This lid closes a motor pod on a drone, carries the motor outside and cools the speed controller inside. From the motor's axis, x outward along the arm, the pod's rim runs from −88 to 58 and is 70 mm wide, with M4 threads at (±12, ±29) and (−82, ±29). The motor has a flat 74 mm foot, a 28.02 mm pilot bore and a 112 mm rotor. Its bearing ring sits 5 mm up the bore and needs a wave spring, 2 mm high when fitted, under it; the 19 mm shaft head ends 2 mm above the foot's plane. Three 5.5 mm leads at 6.5 mm pitch pass at x = 27. The controller, 118 × 44 mm, takes M3 screws at (−68, ±9.75) and (40, 0). Thrust is 168 N, torque 9 N m. Make 600 a year, for rain and dust.

Heat and motor alignment both point to one solid piece of aluminium, so I mill the lid from 6061 with the controller screwed flat to its underside. The plate is 3 mm thick. The motor's four screws pass through it into the pod, so it is clamped between the two and doesn't carry thrust in bending.

A ring 27.95 mm across and 3 mm high centres the motor. Its top lies 2 mm under the bearing and seats the wave spring; its 22 mm bore clears the shaft head. Seven fins, 2 mm thick and 13 mm high, stand between x = −87 and −60, 4 mm clear of the rotor and in the propeller's wash. They are 6.5 mm apart, so the controller's two inner screws fall between fins. A 22 × 9 mm slot passes the leads with room for a grommet.

CAD program (build123d, mm):

```python
"""Pod lid. z counts from the arm's axis: the pod's rim lies at 45, the motor's foot at 48."""

from build123d import *

LEAD_IN = 0.4
CLEAR = {3: 3.4, 4: 4.5, 5: 5.5, 6: 6.6}
POD_IN, POD_OUT, POD_WIDTH, POD_NOSE_R, POD_CORNER_R = -88, 58, 70, 26, 6
POD_TOP = 45
LID_THICK = 3
POD_SCREW_Y = 29
MOTOR_SCREW_X = 12
LID_SCREW_X = -82
FIN_X, FIN_HEIGHT, FIN_THICK, FIN_PITCH, FINS = (-87, -60), 13, 2, 6.5, 7
ESC_SCREW_X = (-68, 40)
PHASE_X = 27
PHASE_SLOT = (22, 9)
MOTOR_Z = POD_TOP + LID_THICK
BEARING_D = 28
BEARING_Z = (53, 73)
SPIGOT_BORE = 22
WAVE_SPRING = (27.6, 23, 2)
MIN = (Align.CENTER, Align.CENTER, Align.MIN)
SIDES = (-1, 1)
MOTOR_SCREWS = [(i * MOTOR_SCREW_X, j * POD_SCREW_Y) for i in SIDES for j in SIDES]
LID_SCREWS = [(LID_SCREW_X, j * POD_SCREW_Y) for j in SIDES]


def turned(profile, mode=Mode.ADD):
    """Revolves a profile of (radius, z) about z."""
    with BuildSketch(Plane.XZ, mode=Mode.PRIVATE) as section:
        Polygon(*profile, align=None)
    revolve(Plane.XZ * section.sketch_local, Axis.Z, mode=mode)


def bore(at, along, d, depth, lead_in=0.0):
    """A hole from a point along a direction, with a chamfer at its mouth."""
    with Locations(Plane(at, z_dir=along)):
        Cylinder(d / 2, depth, align=MIN, mode=Mode.SUBTRACT)
        if lead_in:
            Cone(d / 2 + lead_in, d / 2, lead_in, align=MIN, mode=Mode.SUBTRACT)


def block(x, y, z, mode=Mode.ADD):
    """A box between the limits (from, to) on each axis."""
    with Locations((sum(x) / 2, sum(y) / 2, sum(z) / 2)):
        Box(abs(x[1] - x[0]), abs(y[1] - y[0]), abs(z[1] - z[0]), mode=mode)


def pod_outline(inset=0.0):
    with BuildSketch(mode=Mode.PRIVATE) as outline:
        with Locations(((POD_IN + POD_OUT) / 2, 0)):
            Rectangle(POD_OUT - POD_IN - 2 * inset, POD_WIDTH - 2 * inset)
        fillet(outline.vertices().group_by(Axis.X)[-1], POD_NOSE_R - inset)
        fillet(outline.vertices().group_by(Axis.X)[0], POD_CORNER_R - inset)
    return outline.sketch_local


PILOT_PLAY, SPIGOT_TOP = 0.05, BEARING_Z[0] - WAVE_SPRING[2]
ESC_SCREWS = [(ESC_SCREW_X[0], s * FIN_PITCH * 1.5) for s in SIDES] + [(ESC_SCREW_X[1], 0)]


def phase_slot(grow=0.0):
    with BuildSketch(mode=Mode.PRIVATE) as slot:
        with Locations((PHASE_X, 0)):
            SlotOverall(*(size + grow for size in PHASE_SLOT), rotation=90)
    return slot.sketch_local


with BuildPart() as lid:
    extrude(Pos(0, 0, POD_TOP) * pod_outline(), amount=LID_THICK)
    for k in range(FINS):  # they cool the controller, in the rotor's wash
        y = (k - (FINS - 1) / 2) * FIN_PITCH
        block(FIN_X, (y - FIN_THICK / 2, y + FIN_THICK / 2), (MOTOR_Z, MOTOR_Z + FIN_HEIGHT))
    r, top = (BEARING_D - PILOT_PLAY) / 2, SPIGOT_TOP  # the spigot centres the motor and bears the wave spring
    turned([(SPIGOT_BORE / 2, MOTOR_Z), (r, MOTOR_Z), (r, top - LEAD_IN), (r - LEAD_IN, top), (SPIGOT_BORE / 2, top)])
    extrude(phase_slot(), amount=MOTOR_Z, mode=Mode.SUBTRACT)
    for holes, d in ((MOTOR_SCREWS + LID_SCREWS, CLEAR[4]), (ESC_SCREWS, 3)):
        for x, y in holes:
            bore((x, y, POD_TOP), (0, 0, 1), d, LID_THICK)

result = lid.part
```
